The left upright of a serving robot is a closed box 30 mm thick; this is its inward wall. Coordinates are (y aft from the drive axle, z above the floor), in mm.

- It stands on the frame at z 115 from y −233 to 235, and closes the base's side. The base rises to (−203, 229) and (−203, 276) in front, and falls from (−40, 276) to (235, 142) behind.
- Tray brackets, M5: y −64 and 24, at z 422, 597, 772 and 947. Each hides the wall from y −75 to 35, 17 mm down and 21 mm up.
- Lamp leads: 14 mm grommets at y −66, 31 mm above each bracket's screws. Harness: a 40 mm grommet at (−130, 238).
- Speaker cover, M4: (−35, 1100) and (−60, 1036). Its cavity starts at y −101 in front, up to z 997, and narrows to y −53 to −15 at z 1119.

Leads are handed up inside, tray by tray. At z 422 the wall carries 1,600 N along its height. Hands touch its edges. 60 a year.

One flat sheet can close the base, carry the trays and enter the speaker cover, so I cut the whole wall in one piece from 1.5 mm DC01 by laser. It is welded into the box and coated with it.

The foot follows the base's outline. Above it the wall is 125 mm deep, from y −82 to 43. From z 953 its front edge runs out to y −100 at z 996, and then the wall tapers to 36 mm at z 1118 to enter the cover.

Four hand holes of 64 x 22 mm lie between the bracket screws, where the brackets hide them, so leads can be passed from one to the next. The sheet is too thin to tap, so the screw holes are sized for clinch nuts: 6.4 mm for M5 and 5.4 mm for M4.

Across the lowest hand hole and its two nut holes, 48 mm of sheet is left. The 1,600 N over 72 mm² makes 22 MPa. The outline and the hand holes are broken 0.3 mm; the round holes stay sharp for nuts and grommets.

The part in CadQuery (millimetres):

```python
"""Left inner plate."""

import cadquery as cq

SIDES = (-1, 1)  # fore and aft of a bracket's middle
SKIN = 1.5
EDGE_BREAK = 0.3  # on cut edges that a hand meets: large panels are brushed to it
CLINCH = {4: (5.4, 7.9, 2), 5: (6.4, 8.7, 2)}  # self-clinching nuts: shank, body, height
HALF_LENGTH = 235
TUBE = 25
FRAME_Z = 90
FRAME_TOP = FRAME_Z + TUBE
SKIRT_Z, APRON_Z, DECK_Z = 142, 229, 276
LAP = SKIN + 0.2  # one coated sheet over another
BAND_Y = -203
UPRIGHT_FRONT = -82
UPRIGHT_BACK = 43
FRONT_EDGE = [
    (LAP - HALF_LENGTH, FRAME_TOP),
    (LAP - HALF_LENGTH, SKIRT_Z - 0.3),
    (BAND_Y, APRON_Z - 0.3),
    (BAND_Y, DECK_Z),
    (UPRIGHT_FRONT, 348),
    (UPRIGHT_FRONT, 953),
    (-100, 996),
]
HORN = [(-74, 1022), (-52, 1118), (-16, 1118)]  # inside the pod, which is the speaker cover
BACK_EDGE = [(-16, 1066), (UPRIGHT_BACK, 983), (UPRIGHT_BACK, 293)]
TAIL_EDGE = [(HALF_LENGTH, SKIRT_Z), (HALF_LENGTH, FRAME_TOP)]
GUSSET = (-8, 260)  # where the base's falling edge meets the upright's back
HARNESS_AT = (-130, 238)
HARNESS_HOLE = 40
LIGHT_Y, LIGHT_DROP, LIGHT_HOLE = -66, 6, 14  # the grommet passes the lead's plug
NECK_Y = -35
TRAY_LIP = 16
TRAY_FIRST, TRAY_PITCH = 459, 175
TRAY_ZS = [TRAY_FIRST + k * TRAY_PITCH for k in range(4)]
BRACKET_Y = -20
BRACKET_BOLT_Y = 44
BRACKET_BOLT_DROP = 21
BRACKET_BOLTS = [(BRACKET_Y + e * BRACKET_BOLT_Y, z - TRAY_LIP - BRACKET_BOLT_DROP) for z in TRAY_ZS for e in SIDES]
HAND_HOLE = (64, 22)  # behind each bracket, which covers it: the leads are passed up the upright from one to the next
HAND_HOLES = [(BRACKET_Y, z - TRAY_LIP - BRACKET_BOLT_DROP) for z in TRAY_ZS]
POD_SCREWS = [(NECK_Y, 1100), (-60, 1036)]

hand_holes = (
    cq.Workplane("YZ")
    .pushPoints(HAND_HOLES)
    .rect(*HAND_HOLE)
    .extrude(SKIN)
    .edges("|X")
    .fillet(5)
)

plate = (
    cq.Workplane("YZ")
    .polyline(FRONT_EDGE + HORN + BACK_EDGE + [GUSSET] + TAIL_EDGE)
    .close()
    .extrude(SKIN)
    .edges("|X")
    .fillet(SKIN)
    .cut(hand_holes)
    .faces("|X")
    .edges()
    .chamfer(EDGE_BREAK)
)

plate = (
    plate
    .pushPoints(BRACKET_BOLTS)
    .circle(CLINCH[5][0] / 2)
    .cutThruAll()
    .pushPoints(POD_SCREWS)
    .circle(CLINCH[4][0] / 2)
    .cutThruAll()
    .pushPoints([HARNESS_AT])
    .circle(HARNESS_HOLE / 2)
    .cutThruAll()
    .pushPoints([(LIGHT_Y, z - LIGHT_DROP) for z in TRAY_ZS])
    .circle(LIGHT_HOLE / 2)
    .cutThruAll()
)

result = plate
```
